Each drive wheel of our tracked robot hangs on a shaft in a steel sleeve that sticks out of the hull. This part holds the sleeve's outer end and closes the side of the nose. Its outer face stands 50 mm outside the hull wall.

From the shaft's axis, forward and up:
- Sleeve: 40 mm diameter, mild steel. It ends flush with your outer face.
- Three 4 mm webs run from the hull above, ahead of and below the sleeve. Each has a tab 7 to 17 mm from the sleeve's surface that ends at your outer face.
- Nose beam: underside 105 up, from 92 to 176 forward.
- Corner plate: along the front, 176 forward, from 22 to 105 up.
- Chin plate: underside from 22 up at 176 forward to 9 up at 77 forward.
- A torque plate lies flat on your outer face, round the sleeve and over parts of all three tabs. It bolts on with M8 at (32, 74) and (66, 58).

A bump loads the sleeve here with 2.7 kN; the torque plate may bring 72 N m. Wet and muddy.

Everything this part joins lies in or ends at one plane, so a flat laser-cut plate is enough. Mild steel S235 welds to the sleeve, webs and nose. At 4 mm thick, 2.7 kN on the 40 mm sleeve gives a bearing pressure of 17 MPa.

The sleeve's hole is 40.2 mm. Around it the plate keeps a 45 mm radius, which leaves about 8 mm outside the tab slots. Three slots, 10.3 × 4.3 mm, take the webs' tabs with 0.3 mm of play. They hold the plate in place for welding and let the tabs be welded from outside. These welds are ground flush, because the torque plate must seat on them; the sleeve and the webs' edges are welded from behind.

From the sleeve the outline widens forward into the nose. Its top edge is level at 105 mm and carries the beam. The front edge is upright at 176 mm for the corner plate. The lower edge follows the chin plate at the front, then drops to the sleeve, so the chin plate's end is covered.

Two 9 mm holes take the torque plate's bolts.

The part in CadQuery (millimetres):

```python
"""Cheek. The origin lies on the shaft's axis; x points to the rear, so forward is -x, and y points up."""

import math
import cadquery as cq

SHEET_T = 2
CHEEK_T = 4
CLEAR = {3: 3.4, 4: 4.5, 5: 5.5, 6: 6.6, 8: 9, 10: 11}
BELT_T = 11
BAR_H = 14
DRIVE_R = 136
DRIVE_Y = -228
DRIVE_Z = DRIVE_R + BELT_T + BAR_H
TAB_PLAY = 0.3  # of the tabs and notches that locate the loose plates for welding
NOSE_TOP = 268
CHEEK_Y = -404
CHIN_Z = 183
SLEEVE_D = 40
GUSSET_TAB = (7, 17)
TORQUE_BOLTS = ((-32, 74), (-66, 58))  # from the drive axis


def polar(radius, angle):
    return radius * math.cos(math.radians(angle)), radius * math.sin(math.radians(angle))


front, top, radius = CHEEK_Y - DRIVE_Y, NOSE_TOP - SHEET_T - DRIVE_Z, 45
cheek = (
    cq.Workplane("XY")
    .polyline([polar(radius, 20), (-8, top - 22), (-35, top), (front, top), (front, CHIN_Z - DRIVE_Z), (-128, 15), (-112, 6), polar(radius, 248)])
    .threePointArc(polar(radius, 315), polar(radius, 20))
    .close()
    .moveTo(0, 0)
    .circle(SLEEVE_D / 2 + 0.1)
    .polarArray((SLEEVE_D + sum(GUSSET_TAB)) / 2, 90, 180, 3)
    .rect(GUSSET_TAB[1] - GUSSET_TAB[0] + TAB_PLAY, CHEEK_T + TAB_PLAY)
    .pushPoints(TORQUE_BOLTS)
    .circle(CLEAR[8] / 2)
    .extrude(CHEEK_T)
)

result = cheek
```
